Beside the wide door of a power cabinet there is a strip that needs a door of its own. Datum: the cabinet's front left corner at the floor; x right, y back, z up.

It turns on two upright shoulder screws, 8 mm thick, at x 12, y 11, one above and one below. The frame leaves it z 72 to 1,776, and begins behind it at y 28. The wide door starts at x 213. Tongues 6 mm thick will sit on its back, near the right edge, in front of the frame.

It has no lock and must swing right round by about 200°, so that the cabinet can be reached. It should stay straight when someone pulls at its edge with 250 N. Make it for 20 cabinets a year.

A strip this tall would twist if it were flat. I fold a shallow tray from 1.5 mm steel sheet, 199 x 1,700 mm, with all four edges turned back. That leaves 2 mm above and below, and a 14 mm gap to the wide door.

Depth is the size that matters. At 22 mm, the folds leave exactly 6 mm for the tongues. The rear left corner then turns about the pivot on a radius of √(12² + 11²) = 16.3 mm, while the frame is 17 mm away. With folds of 24 mm that radius would be 17.7 mm, and the door would jam.

The top and bottom folds each have an 8.3 mm hole for the pivots. These lie close to a bend, so they are drilled in line after folding. Laser cutting and folding need no tooling of their own at this number. Powder coating finishes it.

The part in OpenSCAD (millimetres):

```openscad
// Narrow door. Here x runs right, y up and z to the front; the origin is the middle of the door's face,
// which lies at x 99.5, y 0, z 924 from the cabinet's datum.

$fn = 96;

SHEET = 1.5;
CORNER_GAP = 0.25;
BEND_R = 2.5;  // inside radius
POWER_DOOR_Z = [74, 1774];
POWER_DOOR_T = 22;
POWER_PIVOT = [12, 11];
NARROW_DOOR_X = [0, 199];
PIVOT_HOLE = 8.3;
eps = 0.01;

// Rounded rectangle that hangs from y = 0.
module hanging(width, height, r) {
    offset(r = r)
        translate([r - width / 2, r - height])
            square([width - 2 * r, height - 2 * r]);
}

// Section across the sheet, with both edges folded down.
module fold(span, deep, t) {
    intersection() {
        difference() {
            hanging(span, 4 * deep, BEND_R + t);
            translate([0, -t])
                hanging(span - 2 * t, 4 * deep, BEND_R);
        }
        square([span + 2, 2 * deep], center = true);
    }
}

module folded(span, run, deep, t) {
    outside = BEND_R + t;
    linear_extrude(height = run - 2 * outside, center = true)
        fold(span, deep, t);
    // the flanges run on past the bend, to meet at the corners
    linear_extrude(height = run - 2 * (t + CORNER_GAP), center = true)
        intersection() {
            fold(span, deep, t);
            translate([-span / 2 - 1, -deep - 1])
                square([span + 2, deep + 1 - outside]);
        }
}

// Sheet with four edges folded down; its face lies on z = 0.
module pan(size, deep, t = SHEET) {
    rotate([90, 0, 0])
        folded(size[0], size[1], deep, t);
    rotate([90, 0, 90])
        folded(size[1], size[0], deep, t);
}

// A door or front panel, with upright holes through its top and bottom folds.
module front_pan(xs, zs, deep, pivots = [], hole = PIVOT_HOLE) {
    width = xs[1] - xs[0];
    height = zs[1] - zs[0];
    difference() {
        pan([width, height], deep);
        for (p = pivots)
            translate([p[0] - (xs[0] + xs[1]) / 2, 0, -p[1]])
                rotate([90, 0, 0])
                    cylinder(d = hole, h = height + 2 * eps, center = true);
    }
}

front_pan(NARROW_DOOR_X, POWER_DOOR_Z, POWER_DOOR_T, [POWER_PIVOT]);
```
